- Function: holds the drive motor and two wheel axles on one side of a small tracked robot.
- Datum: x = 0 at the middle of the supporting bracket, z = 0 on the line of the axles, which is 28.8 mm above the floor.
- Gearmotor on the inner face at x = 71.1: 7 mm boss, two tapped M3 holes at ±8.5 mm along x.
- Fixed axle at x = −3.5 and tensioning axle at x = −71.1, both 6 mm across with an M3 thread in the end. The second must move 3 mm outward and 1 mm inward.
- Bracket on the inner face: tapped M4 at x = ±7, z = 14.5, and a shoulder 30 mm long at z = 19 that the plate's top edge meets.
- Load: 15 N on any wheel, 26.5 mm out from the plate's outer face, plus 12 N sideways at the floor.
- Objects 12 mm high must pass beneath.
- 4,000 needed yearly, for left and right alike.

Everything attaches to two parallel faces, so a flat laser-cut plate does the job, and without handed features it fits either side.

Thickness follows from twist. A wheel's 15 N acts 28 mm from the plate's middle and its 12 N acts 28.8 mm below the axle, giving 766 N mm over the 56 mm between bracket and end axle. A 3 mm plate, 30.5 mm high, turns about 0.4°; 2 mm would turn over 1°.

The top edge runs straight at z = 19 to seat on the shoulder. The lower edge, 11.5 mm under the axles, is 17 mm above the floor. A 7.2 mm hole centres the motor's boss. The tensioning axle has a slot 3.4 mm wide with 4 mm of travel, clamped by the axle's own screw. Both ends stop 2.8 mm beyond the last opening, which makes the plate 162.7 mm long. The corners are chamfered by 2.5 mm, and 6061-T6 is anodised after tumbling.

CAD program (build123d, mm):

```python
"""Side plate. The brief's z is y here; z runs outward through the thickness, from the inner face at z = 0."""

import math
from build123d import *

M3_CLEAR, M4_CLEAR = 3.4, 4.5
PITCH, LINKS, TEETH = 7.9, 56, 20
TREAD_H = 3.9
TOOTH_ANGLE = 360 / TEETH
PITCH_R = PITCH / 2 / math.sin(math.radians(TOOTH_ANGLE / 2))
RUN_H = PITCH_R * math.cos(math.radians(TOOTH_ANGLE / 2))  # the pins of the straight runs, from the axles
WHEELBASE = (LINKS - TEETH) / 2 * PITCH
SPROCKET_X, ROAD_X, IDLER_X = WHEELBASE / 2, -3.5, -WHEELBASE / 2
AXLE_Z = RUN_H + TREAD_H
RAIL_Z = AXLE_Z + 42
SHEET_T = 3
BRACKET_SCREW_X, BRACKET_SCREW_DROP = 7, 27.5
PLATE_SCREW_Z = RAIL_Z - BRACKET_SCREW_DROP - AXLE_Z
PLATE_ENDS, PLATE_BELOW, PLATE_ABOVE, PLATE_CHAMFER = (IDLER_X - 7.5, SPROCKET_X + 13), 11.5, 19, 2.5
IDLER_SLOT = (-3, 1)  # the idler's travel takes up one whole link; a stub key reaches its screw
BOSS_D = 7
MOTOR_SCREW_X = 8.5

with BuildPart() as plate:
    with BuildSketch() as outline:
        with Locations((PLATE_ENDS[0], -PLATE_BELOW)):
            Rectangle(PLATE_ENDS[1] - PLATE_ENDS[0], PLATE_BELOW + PLATE_ABOVE, align=Align.MIN)
        chamfer(outline.vertices(), PLATE_CHAMFER)
        with Locations((SPROCKET_X, 0)):
            Circle((BOSS_D + 0.2) / 2, mode=Mode.SUBTRACT)
        with Locations((IDLER_X + sum(IDLER_SLOT) / 2, 0)):
            SlotCenterToCenter(IDLER_SLOT[1] - IDLER_SLOT[0], M3_CLEAR, mode=Mode.SUBTRACT)
        with Locations((ROAD_X, 0), (SPROCKET_X - MOTOR_SCREW_X, 0), (SPROCKET_X + MOTOR_SCREW_X, 0)):
            Circle(M3_CLEAR / 2, mode=Mode.SUBTRACT)
        with Locations(*[(s * BRACKET_SCREW_X, PLATE_SCREW_Z) for s in (-1, 1)]):
            Circle(M4_CLEAR / 2, mode=Mode.SUBTRACT)
    extrude(amount=SHEET_T)

result = plate.part
```
